A battery module's sheet floor needs cross members under it, three to a module. Each runs from side wall to side wall and rests on their bottom flanges. The walls are 647 mm apart inside, and the flanges leave 588 mm between them.

The floor's underside lies 18 mm above the flanges, and the member has to join both. A cell stack of 590 N, 568 mm long, bears mainly on the front and rear members, so allow 295 N on each, spread over that length.

On the centreline of these two, M8 nuts hang under the floor, 256 mm either side of the middle. They are 14 mm across flats and 6.5 mm high, and their screws end 7.5 mm below the floor. Cable grommets limit the room to 37 mm either side of the centreline.

Dry indoor use. With two modules to a cabinet we need 60,000 a year, all alike.

The member is a shallow beam that must leave its middle free for nuts. An open hat section does both: a trough 40 mm wide and 18 mm deep, with a 15 mm brim on each side for spot welds to the floor.

The section is constant and has no holes, and 60,000 a year keep a set of rolls busy. It is therefore roll-formed from 1.5 mm DC01 coil, cut to length, and powder-coated with the housing.

Taken as supported at its very ends, it sees 295 x (640/4 - 568/8) = 26,000 N mm. Its section modulus is about 830 mm3, so the stress is about 30 N/mm2, even without help from the floor.

The trough is 37 mm wide inside and 16.5 mm deep below the floor, which leaves 9 mm under the screw ends. At 640 mm long, the channel lies 26 mm onto each wall flange and stays 3.5 mm clear of the walls.

CAD program (CadQuery, mm):

```python
"""Floor channel. Hat section under the floor; its ends lie on the walls' bottom flanges"""

import cadquery as cq

WIDTH = 650
SHEET = 1.5
SILL_H = 21
LAP = 15
CHANNEL_W, CHANNEL_L = 40, WIDTH - 10

y, z = CHANNEL_W / 2, SILL_H - 3 * SHEET
hat = [(-y - LAP, z), (-y, z), (-y, 0), (y, 0), (y, z), (y + LAP, z)]
other = [
    (y + LAP, z + SHEET),
    (y - SHEET, z + SHEET),
    (y - SHEET, SHEET),
    (-y + SHEET, SHEET),
    (-y + SHEET, z + SHEET),
    (-y - LAP, z + SHEET),
]
channel = cq.Workplane("YZ").polyline(hat + other).close().extrude(CHANNEL_L / 2, both=True)

# Insides of the bends, then their outsides
channel = (
    channel.edges("|X")
    .filter(lambda e: abs(e.Center().y) < y + 1 and SHEET / 2 < e.Center().z < z + SHEET / 2)
    .fillet(SHEET)
)
channel = (
    channel.edges("|X")
    .filter(lambda e: abs(e.Center().y) < y + 1 and not SHEET / 2 < e.Center().z < z + SHEET / 2)
    .fillet(2 * SHEET)
)

result = channel
```
